A small gearmotor drives a vertical lead screw through a coupling and needs a seat on an upright backplate, whose face lies 23.65 mm behind the screw's axis. The backplate offers two 5.5 mm holes 18 mm to either side of that axis and a 4 mm dowel 8 mm to one side, all at one height. The motor hangs below: 36 mm across, 0.38 kg, 0.3 N m, with a pilot 21.96 mm across and 2 mm high and four M3 threads, 7 mm deep, on a 14 mm radius. Above, the 20 mm coupling must stay free. Screw thrust is taken elsewhere. Output is 300 a year.

Load is slight here; alignment is what counts. The motor must line up with a screw that is already fixed, so the block has one dowel hole and two M5 threads. It turns about the dowel until the shaft runs true, and the screws' clearance then lets it be clamped there.

I mill it from 6061, 50 mm wide and 10 mm thick. M3 x 16 screws then enter the gearbox by 6 of its 7 mm, and the M5 threads in the back edge keep 2.5 mm of metal on each side. A 22 mm through bore centres the pilot. The motor's screw holes leave a wall of only 1.3 mm to that bore, enough because the pilot merely locates. The front corners are rounded to 10 mm.

CAD program (CadQuery, mm):

```python
"""Lift motor block."""

import cadquery as cq

THICK_PLATE = 6.35
PITCH = {3: 0.5, 4: 0.7, 5: 0.8, 6: 1, 8: 1.25, 12: 1.75}
CLEAR = {3: 3.4, 4: 4.5, 5: 5.5, 6: 6.6, 8: 9}
BEARING_D = 22
DOWEL_D = 4
POST = 30
POST_Y = -165
SCREW_Y = -120
BACK_Y = POST_Y + POST / 2 + THICK_PLATE
SCREW_BLOCK = (50, 20)
SCREW_BLOCK_NOSE = 18
SCREW_BLOCK_HOLES = 18
MOTOR_BLOCK_T = 10
LIFT_MOTOR_HOLES = 14
BLOCK_DOWEL_X = 8
BLOCK_DOWEL_DEEP = 7.5


def tapped(body, plane, points, d, depth):
    """A blind thread, drilled three pitches deeper."""
    return (
        body.copyWorkplane(plane)
        .pushPoints(points)
        .hole(d, depth)
        .copyWorkplane(plane)
        .pushPoints(points)
        .hole(d - PITCH[d], depth + 3 * PITCH[d])
    )


def lift_block():
    back = BACK_Y - SCREW_Y
    return (
        cq.Workplane("XY", origin=(0, back, 0))
        .box(SCREW_BLOCK[0], SCREW_BLOCK_NOSE + 2 - back, MOTOR_BLOCK_T, centered=(True, False, False))
        .edges("|Z and >Y")
        .fillet(10)
    )


top = cq.Workplane("XY", origin=(0, 0, MOTOR_BLOCK_T))
back_face = cq.Workplane("XZ", origin=(0, BACK_Y - SCREW_Y, MOTOR_BLOCK_T / 2))

block = (
    lift_block()
    .copyWorkplane(top)
    .hole(BEARING_D, MOTOR_BLOCK_T)  # takes the gearbox's pilot
    .copyWorkplane(top)
    .polarArray(LIFT_MOTOR_HOLES, 0, 360, 4)
    .hole(CLEAR[3], MOTOR_BLOCK_T)
)
block = tapped(block, back_face, [(x, 0) for x in (-SCREW_BLOCK_HOLES, SCREW_BLOCK_HOLES)], 5, 12)
block = block.copyWorkplane(back_face).pushPoints([(BLOCK_DOWEL_X, 0)]).hole(DOWEL_D, BLOCK_DOWEL_DEEP)

result = block
```
